The rod links an air piston to two forked levers in a gripper. z runs from the shoulder that faces the piston, positive toward the levers.

- Behind the shoulder: a magnet holder 8.2 long with a 5 mm bore, then the piston with an M5 x 0.8 blind thread, 9 deep. The rod clamps the holder against the piston.
- Ahead of it: a rod seal for 8 mm, and a bronze bush of 8.00 bore. The rod goes in piston end first, through the seal from its heel side.
- A hardened cross pin, 3 x 7.8, sits at z 21.9 and must not work loose.
- One lever leaf passes on each side of the mid-plane, with 2.2 mm between them. The leaves reach up to 4.7 mm behind the pin.
- Load: 141 N pushing, 105 N pulling, once a second.
- Quantity: 400 a year.

Seal and bush need a hard, smooth, rust-free surface, so the rod is tempered 420 stainless, turned and then ground to 7.96 mm: 0.04 mm of clearance in the bush.

The stud is 15.7 long: 8.2 through the holder and 7.5 into the piston, which is 1.5 diameters of M5. At the shoulder the rod starts at 6.96 mm and widens over 1.4 mm, a ramp that opens the seal instead of cutting it.

The lever end is milled to a tongue 2 mm thick, which leaves 0.1 mm to each leaf. It starts 5.5 mm behind the pin, so the round part stays clear of the leaves. Its hole is reamed to 2.98 to press the 3 mm pin. The section beside the hole carries 105/(2 x 4.98) = 11 MPa in tension, so the leaves' room sets the thickness, not strength.

The model, in CadQuery:

```python
"""Piston rod."""

import cadquery as cq

PIVOT_Y = 59.5
PIN_D = 3
BORE_DEPTH = 40
FIT = 0.04  # running clearance, taken off each shaft
CHAMFER = 0.3
GUIDE_D = 8
BUSH_FLANGE_T = 2
BUSH_Y = BORE_DEPTH - BUSH_FLANGE_T
MAGNET_L = 5
BUMPER_T = 2
HOLDER_FLANGE_T = 1.8
HOLDER_NOSE_L = 1.2
HOLDER_SPIGOT_L = MAGNET_L + 0.2
HOLDER_L = HOLDER_SPIGOT_L + HOLDER_FLANGE_T + HOLDER_NOSE_L
STUD_D, STUD_THREAD_L, STUD_ENGAGED = 5, 9, 7.5
ROD_D = GUIDE_D - FIT
STUD_CHAMFER, ROD_LEAD_IN, ROD_LEAD_IN_L = 0.6, 0.5, 1.4  # the ramp opens the rod seal
TONGUE_T, TONGUE_BEHIND, TONGUE_AHEAD = 2, 5.5, 3.5
ROD_PIN_BEHIND, ROD_PIN_HOLE = 3.5, PIN_D - 0.02
OPEN_STROKE = 3.1  # the piston's travel from gripper shut to gripper open
BUMPER_Y = BUSH_Y - OPEN_STROKE - BUMPER_T
ROD_STEP_Y = BUMPER_Y + HOLDER_NOSE_L
ROD_PIN_Y = PIVOT_Y - ROD_PIN_BEHIND
ROD_PIN_Z = ROD_PIN_Y - ROD_STEP_Y
ROD_L = ROD_PIN_Z + TONGUE_AHEAD
STUD_L = HOLDER_L + STUD_ENGAGED
SIDES = (1, -1)


def turned(outline):
    """A solid of revolution about z from its half section, (radius, z) in order."""
    return cq.Workplane("XZ").polyline(outline).close().revolve(360, (0, 0, 0), (0, 1, 0))


r, stud, shank = ROD_D / 2, STUD_D / 2, (STUD_D - FIT) / 2
blank = turned([(0, -STUD_L), (stud - STUD_CHAMFER, -STUD_L), (stud, STUD_CHAMFER - STUD_L), (stud, STUD_THREAD_L - STUD_L), (shank, STUD_THREAD_L - STUD_L), (shank, 0),
                (r - ROD_LEAD_IN, 0), (r, ROD_LEAD_IN_L), (r, ROD_L - CHAMFER), (r - CHAMFER, ROD_L), (0, ROD_L)])

# flats of the tongue
flats = (
    cq.Workplane("XY", origin=(0, 0, ROD_PIN_Z - TONGUE_BEHIND))
    .pushPoints([(0, side * (TONGUE_T + ROD_D) / 2) for side in SIDES])
    .rect(2 * ROD_D, ROD_D)
    .extrude(ROD_L)
)

rod = (
    blank.cut(flats)
    .copyWorkplane(cq.Workplane("XZ", origin=(0, -TONGUE_T / 2, ROD_PIN_Z)))
    .pushPoints([(0, 0)])
    .cskHole(ROD_PIN_HOLE, ROD_PIN_HOLE + 2 * CHAMFER, 90)
)

result = rod
```
